A roof seamer is run by a cordless drill, whose trigger is pulled by a Bowden wire. This part sits on the drill's handle, stops the sheath and leads the wire to the trigger.

Datum: the chuck's nose on the drill's axis; z toward the motor, y along the handle, x across.

- Handle: oval, 32 mm in x, 38 mm in z, centred at x = 0, z = 132.
- Trigger: x ±8, y 42 to 66, below the handle; moves 7 mm toward it.
- Sheath: M6 ferrule with a 7.5 mm guard, arriving from +z beside the handle, leaning 18° toward +y.
- Wire: 1.5 mm, 45 N. It turns on a sheave (12.5 × 4 mm, M3 screw) centred near (17, 50, 105), passes under the trigger and round the handle, and ends here with adjustable length.
- A cap closes the handle's other side. Its M4 screws pass (12.5, 72, 110) and (-12.5, 60, 154), tilted 30° from x toward z.
- Tugs of 100 N. No drilling into the drill. 400 a year.

The part joins an oval band, a leaning tower and holes in several directions. A mould for that would need several slides, which 400 a year does not repay, so it is printed in PA12 powder.

The band is 2.5 mm thick and slants along the handle to pass behind the trigger. Two lugs with hexagon pockets hold the cap's M4 nuts.

The tower, 13 × 20 × 24 mm, leans 18° so that the sheath enters straight. The ferrule screws into a brass insert, so a tug goes into the tower and not into the wire. Below it a slot holds the sheave, which turns the wire toward the trigger. The wire's end returns through a second hole, where an M5 screw in another insert clamps it at any length.

The wire's 45 N pulls the tower toward the trigger. A web with a heel reaches 6 mm under the handle and leans on it, 2 mm clear of the trigger.

CAD program (build123d, mm):

```python
"""Trigger saddle. In the drill's coordinates."""

from build123d import *

CLEAR = {3: 3.4, 4: 4.5, 5: 5.5, 6: 6.6, 8: 9.0}
LEAD = 0.5  # lead-in chamfer
HANDLE_W, HANDLE_DEEP, HANDLE_Z, SWELL_Y = 32, 38, 132, 78
WIRE_HOLE = 2.4
WIRE_D = 1.5
GUARD_D, GUARD_L, GUARD_SOCKET, GUARD_PLAY = 7.5, 52, 5, 0.2
GUARD_INSERT = (6, 6)
SADDLE_Y, SADDLE_W, SADDLE_T, SADDLE_TILT = 53, 12, 2.5, 18
SADDLE_HEEL = 6  # the tower's web reaches so far under the handle, and leans on it beside the trigger
SADDLE_SIDE = [(47, 160), (61, 160), (61, 148), (77, 121), (77, 100), (67, 100), (67, 120), (47, 126)]  # (y, z): the band slants to pass behind the trigger
SPLIT_TILT, SPLIT_GAP, LUG_W, LUG_H, LUG_REACH, LUG_Y = 30, 3, 10, 6, 25, (72, 60)
TOWER, TOWER_AT, TOWER_HOLES, TOWER_SCREW, WIRE_INSERT = (13, 20, 24), (23, 124), (3, -4), -16, (5, 5)
SHEAVE_D = 12.5
SHEAVE_ROOT = 10
SHEAVE_W = 4
SHEAVE_EAR = 4
SHEAVE_R = (SHEAVE_ROOT + WIRE_D) / 2
SHEAVE_AT = (-SHEAVE_R, TOWER_HOLES[0], -19)
UP = (0, 0, 1)
RIGHT = (1, 0, 0)
REAR = (0, 1, 0)
FROM_TOP = (Align.CENTER, Align.CENTER, Align.MAX)


def at(x, y, z, way=UP, turn=0):
    """A place whose +Z points along way."""
    return Plane((x, y, z), x_dir=(0, 1, 0) if way[0] else (1, 0, 0), z_dir=way).location * Rot(0, 0, turn)


def face_of(points, plane=Plane.XY):
    with BuildSketch(plane) as sketch:
        with BuildLine():
            Polyline(*points, close=True)
        make_face()
    return sketch.sketch


def spun(outline):
    """A turned piece from its half section, (radius, z)."""
    with BuildPart() as piece:
        revolve(face_of(outline, Plane.XZ), Axis.Z)
    return piece.part


def cut(outline, places):
    """Takes a round cutter's half section, mouth at z = 0, out of the piece at each place."""
    with Locations(*places):
        add(spun(outline), mode=Mode.SUBTRACT)


def bore(d, depth, places, lead=0):
    cut([(0, 0), *([(d / 2 + lead, 0), (d / 2, -lead)] if lead else [(d / 2, 0)]), (d / 2, -depth), (0, -depth)], places)


def guard_socket(mouth):
    """For the guard's ferrule, and under it the insert that it screws into."""
    bore(GUARD_D + 2 * GUARD_PLAY, GUARD_L + GUARD_SOCKET, [mouth * Pos(0, 0, GUARD_L)])
    bore(GUARD_INSERT[0] + 1, GUARD_SOCKET + GUARD_INSERT[1], [mouth])


def nut_pocket(af, depth, place):
    with BuildSketch(place) as pocket:
        RegularPolygon(af / 2 + 0.1, 6, major_radius=False, rotation=30)
    extrude(pocket.sketch, -depth, mode=Mode.SUBTRACT)


def handle_section(grow=0):
    """The drill's handle where the saddle sits, in (x, z)."""
    with BuildSketch() as section:
        with Locations((0, HANDLE_Z)):
            SlotOverall(HANDLE_DEEP + 2 * grow, HANDLE_W + 2 * grow, rotation=90)
    return section.sketch


TOWER_PLACE = Pos(TOWER_AT[0], SADDLE_Y, TOWER_AT[1]) * Rot(-SADDLE_TILT, 0, 0)
WIRE_CLAMP = TOWER_PLACE * at(TOWER[0] / 2, TOWER_HOLES[1], TOWER_SCREW, RIGHT)
SHEAVE_PLACE = TOWER_PLACE * at(*SHEAVE_AT, REAR)
SPLIT = Pos(0, 0, HANDLE_Z) * Rot(0, 90 - SPLIT_TILT, 0)  # its +Z points into the saddle, its +X to the lug behind the trigger
LUGS = [SPLIT * Pos(side * LUG_REACH, y, 0) for side, y in zip((1, -1), LUG_Y)]
LUG_TOP, LUG_NUT = SPLIT_GAP / 2 + LUG_H, 3.2


def half_band(side):
    """The saddle's half of the band (side 1) or the cap's (-1), with its two lugs."""
    with BuildPart() as band:
        extrude(Plane.XZ * handle_section(SADDLE_T), SWELL_Y, dir=REAR)
        extrude(face_of(SADDLE_SIDE, Plane.YZ), HANDLE_W, both=True, mode=Mode.INTERSECT)
        for lug, inward in zip(LUGS, (-1, 1)):
            with BuildSketch(lug) as outline:
                with Locations((inward * LUG_W / 2, 0)):
                    RectangleRounded(2 * LUG_W, LUG_W, 2)
            extrude(outline.sketch, LUG_TOP, both=True)
        extrude(Plane.XZ * handle_section(), SWELL_Y, dir=REAR, mode=Mode.SUBTRACT)
        split(bisect_by=Plane(SPLIT).offset(side * SPLIT_GAP / 2), keep=Keep.TOP if side > 0 else Keep.BOTTOM)
        bore(CLEAR[4], 2 * LUG_TOP, [lug * Pos(0, 0, LUG_TOP) for lug in LUGS])
    return band.part


with BuildPart() as saddle:
    add(half_band(1))
    for lug in LUGS:
        nut_pocket(7, LUG_NUT, lug * Pos(0, 0, LUG_TOP))
    with BuildPart() as tower:
        with Locations(TOWER_PLACE):
            Box(*TOWER, align=FROM_TOP)
        chamfer(tower.edges().filter_by(lambda e: abs(e.length - TOWER[2]) < 0.01), 2)
    with Locations((HANDLE_W / 2 - SADDLE_HEEL, SADDLE_Y, HANDLE_Z + 5)):  # web
        Box(SADDLE_HEEL + SADDLE_T + 1.5, SADDLE_W, 22, align=(Align.MIN, Align.CENTER, Align.MAX))
    extrude(Plane.XZ * handle_section(), SWELL_Y, dir=REAR, mode=Mode.SUBTRACT)
    with Locations(SHEAVE_PLACE * Pos(0, 0, -SHEAVE_AT[1])):
        Cylinder(SHEAVE_EAR, TOWER[1])
        Cylinder(CLEAR[3] / 2, TOWER[1], mode=Mode.SUBTRACT)
    with Locations(SHEAVE_PLACE):
        Cylinder(SHEAVE_D / 2 + LEAD, SHEAVE_W + 0.6, mode=Mode.SUBTRACT)
    guard_socket(TOWER_PLACE * Pos(0, TOWER_HOLES[0], 0))
    bore(WIRE_HOLE, TOWER[2] + 12, [TOWER_PLACE * Pos(0, y, 12) for y in TOWER_HOLES])
    bore(WIRE_INSERT[0] + 1, WIRE_INSERT[1], [WIRE_CLAMP])  # an M5 screw in a brass insert clamps the wire
    bore(5.2, TOWER[0] / 2 + 1, [WIRE_CLAMP])

result = saddle.part
```
